- Outer lid of a back-worn drive pack.
- Datum: middle of the winch spool, on its axis; x up, z across the back, y toward the wearer. The lid meets the case at y = -15.
- Case: inside from x = -63 to 70.5 and z = -30 to 200, wall 2 mm, with a lip 1 thick and 1.5 high on three sides, broken for 17 at the sheath. There the case has its own half of a neck, 16 across and up to x = 85. M3 screws at x = -57 and 64.5, z = -24 and 194.
- Contents reach y = -24. The battery's top is at y = -20; a 6 mm foam pad on it must be squeezed by a quarter.
- Sheath end: leaves upward at z = 1.5 on the parting plane. Its ferrule, 9.5 across, ends at x = 82; the sheath beyond is 8.
- The motor (x = 0) and board (x = 45) need air from z = 104 to 153.
- A 3 mm light guide at (58.3, 48.5).
- 50 a year; knocks against chairs.

Two contents set the depth. The battery's foam must end up 4.5 mm thick, so the inside lies at y = -24.5, which also clears the tallest parts by 0.5 mm. With a 2 mm roof the lid is 11.5 mm deep, and its outer edge is rounded 5 mm against chair backs.

A tray 235 mm long would need a costly mould for 50 a year, so it is printed in PA12. Prints of that length scatter, and the screw rows are 218 mm apart. Printed PA12 is held to about 0.3 %, or 0.65 mm on 218 mm, in lid and case alike, so the two can differ by 1.3 mm. The two holes near the sheath are round and locate the lid; the far two are slots 5.8 mm long, which give an M3 screw 1.4 mm each way. A 4.2 mm slot would give it 0.6 mm, and in a round 6.5 mm counterbore, as the near screws have, its 5.5 mm head would stop after 0.5 mm. Across the lid the screws are 121.5 mm apart and can be out by 0.73 mm, where two 3.6 mm holes take up only 0.6 mm between them. Holes and slots are therefore 3.8 mm wide, which takes up 0.8 mm. Over such a slot a head alone would bear on strips only 0.85 mm wide, so each far screw gets an M3 washer 6 mm across. The far counterbores are 9 × 7 mm, which leaves the washer 1.5 mm each way along the lid and 0.5 mm across it, and the bosses round them are 11.5 × 9.5 mm.

Half a neck closes over the ferrule and narrows to 8.4 mm beyond it, so the sheath can't be pulled out. A groove 1.7 mm deep and 1.5 mm wide takes the case's lip and leaves it 0.5 mm on each side. Across their 135 mm, lid and case can differ by 0.8 mm, or 0.4 mm a side; a 1.1 mm groove would leave 0.1 mm, and a narrow lid wouldn't seat. The lid's side walls are 2.4 mm thick, so that 0.9 mm still stands beside the groove, and reach 0.4 mm out over the case. The far end, where the case has no lip, has no groove either: its whole wall still overlaps the case's by 0.7 mm when the lid is 1.3 mm too long. Sixteen slots, 26 × 2.5 mm, vent motor and board.

The model, in CadQuery:

```python
"""Cover."""

import cadquery as cq

NYLON_PLAY = 0.1  # of a pin that is glued into nylon
FERRULE_D = 9.5
FERRULE_L = 17
SHEATH_D = 8
SPOOL_END = 8
BOSS_L = 1
GEAR_W = 6
HUB_L = 5
BAY_TO = SPOOL_END + GEAR_W + HUB_L + BOSS_L
SIDE_T = 6
SIDE_X = (-23, 66)
SIDE_Y = (-24, 22)
OUTLET_Y, OUTLET_Z = -15, 1.5  # the sheath's middle line, on the parting plane
CELL_X = 60
CELL_H = 5
BELL_L = 38
MOTOR_Z = BAY_TO + SIDE_T + BELL_L
GEARHEAD_L = 39.5
WALL = 2
CASE_X = (-63, 70.5)
CASE_Z = (-30, 200)
CASE_R = 10
NECK_D = 16
NECK_TOP = 85
CASE_ROOF = SIDE_Y[0] - 0.5
COVER_SCREWS, COVER_SEAT, CASE_BOSS_D = [(x, z) for x in (-57, 64.5) for z in (-24, 194)], -21, 8
COVER_HOLE, COVER_CBORE = 3.8, 6.5  # M3: 0.2 over ISO 273 coarse, for the scatter of the printed widths; DIN 974
COVER_SLOT = 5.8  # the cover is located at the sheath's neck; slots at the far end take up the scatter of the printed lengths
SLOT_CBORE, SLOT_BOSS = (9, 7), (11.5, 9.5)  # room for a 6 mm washer under each far screw's head
COVER_WALL, GROOVE_W = 2.4, 1.5  # the groove leaves the case's lip 0.5 on each side, for the scatter of the printed widths
BOARD_AT = (45, 112)
STATUS_LED = (-63.5, -13.3)
PIPE_D = 3


def across(y):
    """A workplane at that y, with x as it is and z upward; it looks toward -y."""
    return cq.Workplane("XZ", origin=(0, y, 0))


def case_block(side, depth):
    """The case's inner outline, grown by side, from the parting plane down to that depth."""
    return (
        across(OUTLET_Y)
        .center(sum(CASE_X) / 2, sum(CASE_Z) / 2)
        .rect(CASE_X[1] - CASE_X[0] + 2 * side, CASE_Z[1] - CASE_Z[0] + 2 * side)
        .extrude(depth)
        .edges("|Y")
        .fillet(CASE_R - WALL + side)
    )


PIPE_AT = (BOARD_AT[0] - STATUS_LED[1], BOARD_AT[1] + STATUS_LED[0])
SADDLE_Z = MOTOR_Z + GEARHEAD_L + 10
depth = OUTLET_Y - CASE_ROOF
near_screws, far_screws = COVER_SCREWS[::2], COVER_SCREWS[1::2]

# the shell, with half of the sheath's neck
neck = (
    cq.Workplane("YZ", origin=(CASE_X[1], OUTLET_Y, OUTLET_Z))
    .moveTo(0, -NECK_D / 2)
    .threePointArc((-NECK_D / 2, 0), (0, NECK_D / 2))
    .close()
    .extrude(NECK_TOP - CASE_X[1])
)
room = case_block(0, depth).faces("<Y").edges().fillet(3)
top = CELL_X + CELL_H + FERRULE_L + 0.3
bore = (
    cq.Workplane("XY", origin=(0, OUTLET_Y, OUTLET_Z))
    .polyline([
        (SIDE_X[1], 0),
        (SIDE_X[1], FERRULE_D / 2 + 0.2),
        (top, FERRULE_D / 2 + 0.2),
        (top, SHEATH_D / 2 + 0.2),
        (NECK_TOP + 1, SHEATH_D / 2 + 0.4),
        (NECK_TOP + 1, 0),
    ])
    .close()
    .revolve(360, (0, 0), (1, 0))
)
cover = (
    case_block(COVER_WALL, depth + WALL)
    .faces("<Y").edges().fillet(5)
    .union(neck)
    .cut(room)
    .cut(bore)
)

# screw bosses
cover = cover.union(
    across(OUTLET_Y).pushPoints(near_screws).circle(CASE_BOSS_D / 2 + 0.5).extrude(depth + 0.5)
).union(
    across(OUTLET_Y).pushPoints(far_screws).slot2D(*SLOT_BOSS, 90).extrude(depth + 0.5)  # longer bosses round the slots
)

# groove for the case's lip
groove_end = CASE_Z[1] - CASE_R + 3  # 3 past the lip's ends; the far end has none
groove = (
    case_block(GROOVE_W, 1.7)
    .cut(case_block(0, 1.7))
    .cut(across(OUTLET_Y).center(CASE_X[1], OUTLET_Z).rect(10, NECK_D + 0.4).extrude(1.7))
    .cut(
        across(OUTLET_Y)
        .moveTo(CASE_X[0] - WALL, groove_end)
        .lineTo(CASE_X[1] + WALL, groove_end)
        .lineTo(CASE_X[1] + WALL, CASE_Z[1] + WALL)
        .lineTo(CASE_X[0] - WALL, CASE_Z[1] + WALL)
        .close()
        .extrude(1.7)
    )
)
cover = cover.cut(groove)

# vents over motor and board
vents = [(x, SADDLE_Z + 15 + 7 * (i - 3.5)) for x in (0, BOARD_AT[0]) for i in range(8)]
cover = cover.cut(
    across(CASE_ROOF).pushPoints(vents).slot2D(26, 2.5).extrude(WALL)
).cut(
    across(CASE_ROOF).pushPoints([PIPE_AT]).circle((PIPE_D + NYLON_PLAY) / 2).extrude(WALL)
)

# screw holes and the seats of their heads
seat_depth = COVER_SEAT - CASE_ROOF + WALL
hole_depth = OUTLET_Y - COVER_SEAT
cover = (
    cover
    .cut(across(COVER_SEAT).pushPoints(near_screws).circle(COVER_CBORE / 2).extrude(seat_depth))
    .cut(across(COVER_SEAT).pushPoints(far_screws).slot2D(*SLOT_CBORE, 90).extrude(seat_depth))
    .cut(across(OUTLET_Y).pushPoints(near_screws).circle(COVER_HOLE / 2).extrude(hole_depth))
    .cut(across(OUTLET_Y).pushPoints(far_screws).slot2D(COVER_SLOT, COVER_HOLE, 90).extrude(hole_depth))
)

result = cover
```
